- Carries a turntable's slewing drive in the tip of a flat box beam.
- Beam: two 10 mm skins with 60 between them, each with a 345 hole.
- Drive: foot 330 across and 6 high, with a 440 housing overhanging it. Its inner ring and the housing's floor under it are together 69 thick, with an opening of 264, eighteen holes for M16 on a circle of 290, and a 10 mm dowel on that circle.
- A sensor's lead with an M12 plug must pass from inside the beam into the opening.
- Load: 15.6 kN of work, up to 14.2 kN m on the drive's seat at any tilt.
- The drive needs a flat seat, although the beam is welded.
- Yearly need: 30.

The drive's load should reach both skins, so the seat is a ring through the whole beam. A collar 356 across and 60 high lies between the skins and sets their distance. Necks of 344 pass through their holes. The lower neck ends flush with the bottom skin, where two square edges 0.5 apart would give the weld that brings load into that skin neither a corner nor a groove. So the neck's lower outer edge has a bevel of 6 mm at 45 degrees, which the weld fills.

The seat stands 3 above the top skin. With the drive's 6 mm foot, that leaves 9 under the housing for the weld. A lip 3 high, with a bore of 330.25, centres the foot.

The most loaded screw takes 4 × 14.2 / (18 × 0.29) = 10.9 kN, little for an M16. The threads are 26 deep, and a 90 mm screw uses 21. The bore is 260. A 16 mm cross hole passes the plug.

A flame-cut S355 ring is turned in two chuckings, and the seat is skimmed flat after welding. Six of the threaded holes run on through at 8 mm, to clamp the ring for machining.

The model, in FreeCAD:

```python
"""Table seat. A ring through both skins, which lie on its collar, with the table drive's pilot"""

import math
import FreeCAD as App
import Part
from FreeCAD import Vector

G14, G34 = 13.157, 26.441  # G 1/4 and G 3/4 ports, ISO 228
PITCH = {4: 0.7, 5: 0.8, 6: 1, 8: 1.25, 10: 1.5, 12: 1.75, 16: 2, 20: 2.5, 24: 3, G14: 1.337, G34: 1.814}
TAP_DRILL = {4: 3.3, 5: 4.2, 6: 5, 8: 6.8, 10: 8.5, 12: 10.2, 16: 14, 20: 17.5, G14: 11.8}
POINT = 0.3  # height of a drill's point over its diameter
LEAD_IN = 1
PILOT_PLAY = 0.25
DOWEL_GRIP = 0.02
TILT_RACE = 209
TABLE_RACE = 164
TABLE_BOLTS = 18
R_FOOT = 1
INNER_BOLT_R = {TILT_RACE: 182.5, TABLE_RACE: 145}
SEAT_RECESS, SEAT_DOWEL = 3, 10
ARM_Z = 202
SKIN_T = 10
CORE_H = 60
ARM_TOP = ARM_Z + 2 * SKIN_T + CORE_H
SEAT_D = 344
SEAT_COLLAR = 356
SEAT_BEVEL = 6  # 45 degrees, for the weld to the bottom skin
SEAT_BORE = 260
SEAT_RISE = 3
SEAT_THREAD = 26
SEAT_CLAMP, SEAT_CLAMPS = 8, 6  # these holes run on through, and hold it on the mill
SEAT_WAY, SEAT_WAY_ANGLE, SEAT_WAY_Z = 16, 100, 236  # for the home switch's plug
TABLE_SEAT_Z = ARM_TOP + SEAT_RISE


def polar(r, angle):
    return r * math.cos(math.radians(angle)), r * math.sin(math.radians(angle))


def ring_angles(count, start=90):
    return [start + k * 360 / count for k in range(count)]


def half_section(*points):
    corners = [Vector(x, 0, z) for x, z in points]
    return Part.Face(Part.makePolygon(corners + corners[:1]))


def drilled(d, depth):
    """A drilled hole down from z = 0, with its point."""
    section = half_section((0, 0), (0, -depth - POINT * d), (d / 2, -depth), (d / 2, 0))
    return section.revolve(Vector(0, 0, 0), Vector(0, 0, 1), 360)


def core_depth(d, thread):
    return math.ceil(thread + 3 * PITCH[d])


def tapped(d, thread):
    """A blind tapped hole down from z = 0."""
    core = drilled(TAP_DRILL[d], core_depth(d, thread))
    return core.fuse(Part.makeCylinder(d / 2, thread, Vector(0, 0, -thread))).removeSplitter()


def pilot_drill(d):
    return round(d) - (0.5 if d > 13 else 0.2)


def reamed(d, depth):
    """A blind reamed hole down from z = 0; it runs 1.9 past the depth, and its pilot 2."""
    pilot = drilled(pilot_drill(d), depth + 2)
    return pilot.fuse(Part.makeCylinder(d / 2, depth + 1.9, Vector(0, 0, -depth - 1.9))).removeSplitter()


TABLE_INNER = [polar(INNER_BOLT_R[TABLE_RACE], a) for a in ring_angles(TABLE_BOLTS)]
TABLE_DOWEL, SEAT_DOWEL_DEEP = polar(INNER_BOLT_R[TABLE_RACE], 90 + 180 / TABLE_BOLTS), 14
SEAT_H, SEAT_PILOT = TABLE_SEAT_Z - ARM_Z, TABLE_RACE + R_FOOT + PILOT_PLAY / 2

top, neck, collar = SEAT_H + SEAT_RECESS, SEAT_D / 2, SEAT_COLLAR / 2
section = half_section((SEAT_BORE / 2, 0), (neck - SEAT_BEVEL, 0), (neck, SEAT_BEVEL), (neck, SKIN_T), (collar, SKIN_T), (collar, SKIN_T + CORE_H), (neck, SKIN_T + CORE_H),
                       (neck, top - LEAD_IN), (neck - LEAD_IN, top), (SEAT_PILOT + LEAD_IN, top), (SEAT_PILOT, top - LEAD_IN),
                       (SEAT_PILOT, SEAT_H), (SEAT_BORE / 2, SEAT_H))
seat = section.revolve(Vector(0, 0, 0), Vector(0, 0, 1), 360)

way_start = Vector(*polar(collar / 2, SEAT_WAY_ANGLE), SEAT_WAY_Z - ARM_Z)
way_direction = Vector(*polar(1, SEAT_WAY_ANGLE), 0)
seat = seat.cut(Part.makeCylinder(SEAT_WAY / 2, collar, way_start, way_direction))

bolt_hole = tapped(16, SEAT_THREAD)
seat = seat.cut([bolt_hole.translated(Vector(x, y, SEAT_H)) for x, y in TABLE_INNER])

clamps = [polar(INNER_BOLT_R[TABLE_RACE], a) for a in ring_angles(SEAT_CLAMPS)]
seat = seat.cut([Part.makeCylinder(SEAT_CLAMP / 2, SEAT_H + 2, Vector(x, y, -1)) for x, y in clamps])

dowel_hole = reamed(SEAT_DOWEL - DOWEL_GRIP, SEAT_DOWEL_DEEP)
seat = seat.cut(dowel_hole.translated(Vector(*TABLE_DOWEL, SEAT_H)))

result = seat.removeSplitter()
Part.show(result)
```
